A rover's steered wheel hangs from a leg that reaches round it from the inboard side. Measured inboard from the steering axis (x), fore and aft from it (y) and up from the ground, the steering head above has its underside at 560, with M5 clearance holes at x 147 and 171, y ±29, and 4 mm dowel holes at x 159, y ±29; the wheel drive below has its top at 373, from x −6 to 62, with M6 threads at x 4 and 52, y ±21. The 540 mm wheel reaches to x 88 and is open inside to a radius of 200; the ground pushes it with 1.2 kN up and 360 N sideways at x 0, a 5 mm cable must run protected from head to drive at x 51, a strain sensor of 14 × 36 × 6 mm must sit where the leg bends, and twelve legs a year work in abrasive dust.

The load stands 140 mm or more beside the leg, so bending rules. I mill an L from 6061-T6 plate, 72 mm wide: outline first, then pockets and holes from three sides. One piece avoids a joint at the ankle.

The shank runs from x 140 to 178, which leaves 52 mm to the wheel. A pocket 46 mm wide and 32 deep in its back takes cable and sensor, and leaves a 6 mm web between 13 mm flanges. The flanges hold the M5 threads and dowels.

The foot is 24 mm thick, with the cable's channel cut 18 mm into its underside. It is the weakest place: at the start of the 15 mm inner radius, 1,200 × 125 + 360 × 388 = 290,000 N mm on 46,300 mm⁴ gives 92 MPa, a third of yield. M3 threads along the back and under the foot take a cover plate.

The model, in OpenSCAD:

```openscad
// Strut leg.

$fn = 96;
eps = 0.2;

PIN_TIGHT = 0.03;  // a pin's seat is reamed so much under size
CLEAR_6 = 6.6;     // clearance hole
STRUT_W = 72;
STRUT_UNDER = 560;
STRUT_LEG = [140, 178];
STRUT_FOOT = [373, 397];
KNEE_PIN_D = 4;
STRUT_POCKET_W = 46;
STRUT_POCKET_TOP = 588;
STRUT_SCREW_Y = 29;
STRUT_SCREWS_X = [147, 159, 171];
STRUT_COVER_Z = [410, 470, 530];
STRUT_POCKET_X = STRUT_LEG[0] + 6;
DRIVE_SEAT = 6;
DRIVE_BACK = -62;
DRIVE_SCREWS = [[-21, -52], [21, -52], [-21, -4], [21, -4]];

inner = STRUT_LEG[0];
outer = STRUT_LEG[1];
sole = STRUT_FOOT[0];
instep = STRUT_FOOT[1];


// Goes down from the origin
module hole(d, depth) {
    translate([0, 0, -depth])
        cylinder(d = d, h = depth + eps);
}

// Low corner at the origin
module rounded_rectangle(size, r) {
    translate([r, r])
        offset(r = r)
            square([size[0] - 2 * r, size[1] - 2 * r]);
}

module side() {
    bend = 2;  // clears the cover's bend
    offset(r = -15) offset(delta = 15)
        polygon(concat(
            [[inner - 16, STRUT_UNDER], [inner - 16, STRUT_UNDER - 3],
             [inner, STRUT_UNDER - 3], [inner, instep],
             [-DRIVE_SEAT, instep], [-DRIVE_SEAT, sole]],
            [for (i = [0 : 12]) let (a = 270 + i * 7.5)
                [outer - bend + bend * cos(a), sole + bend + bend * sin(a)]],
            [[outer, STRUT_UNDER]]
        ));
}

// The cable's way down the back of head and leg.
module strut_pocket() {
    translate([STRUT_POCKET_X, 0, 0])
        rotate([90, 0, 90])
            linear_extrude(outer - STRUT_POCKET_X + eps)
                translate([-STRUT_POCKET_W / 2, sole + 8])
                    rounded_rectangle([STRUT_POCKET_W, STRUT_POCKET_TOP - sole - 8], 8.5);
}

// the cable's channel under the foot
module foot_channel() {
    translate([0, 0, sole - eps])
        linear_extrude(instep - sole - 6 + eps) {
            translate([68, -STRUT_POCKET_W / 2])
                rounded_rectangle([outer - 76, STRUT_POCKET_W], 8.5);
            hull()
                for (x = [-33, 33])
                    translate([50 + x, 0]) circle(d = 24);
        }
}

module foot_screws() {
    for (p = DRIVE_SCREWS)
        translate([-p[1], p[0], instep])
            hole(CLEAR_6, instep - sole + eps);
}

module knee_holes() {
    for (y = [-STRUT_SCREW_Y, STRUT_SCREW_Y]) {
        for (x = [STRUT_SCREWS_X[0], STRUT_SCREWS_X[2]])
            translate([x, y, STRUT_UNDER]) hole(5, 17);
        translate([STRUT_SCREWS_X[1], y, STRUT_UNDER])
            hole(KNEE_PIN_D - PIN_TIGHT, 10);
    }
}

module strut_cover_screws() {
    for (y = [-STRUT_SCREW_Y, STRUT_SCREW_Y]) {
        for (z = STRUT_COVER_Z)
            translate([outer, y, z]) rotate([0, 90, 0]) hole(3, 10);
        translate([10 - DRIVE_BACK, y, sole]) rotate([180, 0, 0]) hole(3, 10);
    }
}

difference() {
    rotate([90, 0, 0])
        linear_extrude(STRUT_W, center = true)
            side();
    strut_pocket();
    foot_channel();
    foot_screws();
    knee_holes();
    strut_cover_screws();
}
```
